A small rotary hoe hangs from a square aluminium ram on a weeding robot, with its gearmotor inside the ram. Design the piece between ram, motor and hoe spindle. Heights are from the ram's lower end.
- Ram: 54.0 mm square inside, with a 4.8 mm wall. M6 screws come through three sides at 8 and 21 mm up; a guide rail covers the fourth.
- Gearmotor: its face looks down at 30 mm up, with a 26 mm pilot 3 mm long and four M5 threads on a 40 mm circle.
- Spindle: 17 mm, in a 17 × 30 × 7 mm ball bearing, with a lip seal of the same size below it. Above the bearing it is 21 mm thick, up to 5 mm below the motor's face.
- A 4 mm spring pin joins spindle and motor shaft 15 mm below the motor's face. It is driven in last, and must also come out again.
- Soil pushes sideways with 150 N, 145 mm below the ram's end.
- Wet soil; 20 a year.

Motor and bearing must share one axis, so both seats are bored in one turned piece of 6061-T6, 62 mm long, then anodised.

The upper 30 mm is a round 53.9 mm spigot that goes between the ram's four walls. The inside of an extruded box section scatters by several tenths, so with only 0.1 mm of play a spigot of one fixed size wouldn't enter every ram. Each ram is therefore measured first, and its spigot turned 0.1 mm smaller than the narrowest width inside; 53.9 mm suits a ram of 54.0 mm. At 20 a year that is little work, but ram and housing are then marked as a pair, and a spare housing must be turned to its ram too. Below it, a 57 mm collar stops against the ram's end. Seal and bearing sit in a 30 mm bore at the bottom, as near the soil as they can. The bearing's centre is then 51.5 mm under the motor's face, and if the motor's own bearing lies at that face, it sees 150 × 175 / 51.5 = 510 N. A bearing of this size takes that.

Six radial M6 threads hold the ram's screws. Four 5.5 mm holes run the full length for the motor's screws, put in from below.

A 7 mm hole crosses the spigot at the pin's height, turned 22.5° to pass between the screws. Punch and anvil reach the pin through it. Once fitted, the ram covers the hole but doesn't close it: the round collar leaves each corner of the square ram open by almost 10 mm, and wet soil can get in there, above the lip seal. Each end of the hole therefore gets a rubber plug for a 7 mm hole, 10 mm long, pressed in flush after the pin; it comes out again when the pin must. The housing's wall is 15 mm thick there, so the plug stays clear of the turning spindle, and once the housing is in the ram, the ram's wall keeps the plug from working out.

CAD program (build123d, mm):

```python
"""Hoe housing. Pilots the gearmotor and carries a sealed bearing in line with it, which takes the soil's side load.

z runs up from the collar's lower face, so the ram's lower end is at z = 32. RAM_FOOT is that end's height above the ground with the hoe lifted.
"""

import math
from build123d import *

CLEAR = {3: 3.4, 4: 4.5, 5: 5.5, 6: 6.6, 8: 9, 10: 11}  # ISO 273 medium
RAM_W = 63.5
RAM_WALL = 4.76
RAM_FOOT = 630
HOE_PCD = 40
X = Vector(1, 0, 0)
Y = Vector(0, 1, 0)
CUT = Mode.SUBTRACT
BASE = (Align.CENTER, Align.CENTER, Align.MIN)


def at_z(z):
    """Sketch in (x, y), growing toward +z."""
    return Plane.XY.offset(z)


def polar(r, degrees, centre=(0, 0)):
    return centre[0] + r * math.cos(math.radians(degrees)), centre[1] + r * math.sin(math.radians(degrees))


def bolt_circle(pcd, count, start=0, centre=(0, 0)):
    return [polar(pcd / 2, start + 360 * k / count, centre) for k in range(count)]


def bosses(plane, points, d, height, mode=Mode.ADD):
    with Locations(*[plane.location * Pos(*p, min(height, 0)) for p in points]):
        Cylinder(d / 2, abs(height), align=BASE, mode=mode)


def holes(plane, points, d, depth):
    bosses(plane, points, d, depth, CUT)


def outline(plane, points, r=0):
    with BuildSketch(plane) as sketch:
        area = sum(a[0] * b[1] - a[1] * b[0] for a, b in zip(points, [*points[1:], points[0]]))
        Polygon(*(points if area > 0 else points[::-1]), align=None)
        if r:
            fillet(sketch.vertices(), r)
    return sketch.sketch


def turned(outer, inner=(), lead_in=0.5):
    """Half section of a turned piece from steps (diameter, z from, z to), its outside corners chamfered."""
    ends = [(d / 2, z) for d, *span in outer for z in span]
    ends += [(d / 2, z) for d, *span in inner for z in span][::-1] or [(0, outer[-1][2]), (0, outer[0][1])]
    ring, points = [Vector(*p) for p in ends], []
    for a, b, c in zip([ring[-1], *ring], ring, [*ring[1:], ring[0]]):
        if b.X and (b - a).cross(c - b).Z > 0 and min((b - a).length, (c - b).length) > 2 * lead_in:
            points += [b + (a - b).normalized() * lead_in, b + (c - b).normalized() * lead_in]
        else:
            points.append(b)
    return [(p.X, p.Y) for p in points]


def spin(profile, mode=Mode.ADD):
    revolve(outline(Plane.XZ, profile), Axis.Z, mode=mode)


HOE_SPIGOT, HOE_HOUSING_L, HOE_BEARING = 30, 62, (17, 30, 7)  # 6903-2RS, over a lip seal of the same size
HOE_FACE = RAM_FOOT + HOE_SPIGOT
HOE_HOUSING_Z = HOE_FACE - HOE_HOUSING_L
HOUSING_SCREWS = [(out, RAM_FOOT + z) for out in (X, Y, -Y) for z in (8, 21)]  # the way each faces, its height
HOE_PIN_Z = HOE_FACE - 15
PIN_WAY_D, PIN_WAY_ANGLE = 7, 22.5  # across the housing, between its screws: punch and anvil reach the spring pin, then a rubber plug closes each end
# The spigot is drawn for a ram of nominal width; each is turned 0.1 under the narrowest width inside its own ram
HOE_HOUSING = turned([(57, 0, HOE_HOUSING_L - HOE_SPIGOT), (RAM_W - 2 * RAM_WALL - 0.1, HOE_HOUSING_L - HOE_SPIGOT, HOE_HOUSING_L)],
                     [(HOE_BEARING[1] - 0.02, 0, 2 * HOE_BEARING[2]), (24, 2 * HOE_BEARING[2], HOE_HOUSING_L - 4), (26.03, HOE_HOUSING_L - 4, HOE_HOUSING_L)])

with BuildPart() as part:
    spin(HOE_HOUSING)
    holes(at_z(0), bolt_circle(HOE_PCD, 4, 45), CLEAR[5], HOE_HOUSING_L)
    for out, z in HOUSING_SCREWS:
        holes(Plane((0, 0, z - HOE_HOUSING_Z), z_dir=out), [(0, 0)], 6, RAM_W)
    across = Plane((0, 0, HOE_PIN_Z - HOE_HOUSING_Z), z_dir=polar(1, PIN_WAY_ANGLE))
    holes(across.offset(-RAM_W / 2), [(0, 0)], PIN_WAY_D, RAM_W)

result = part.part
```
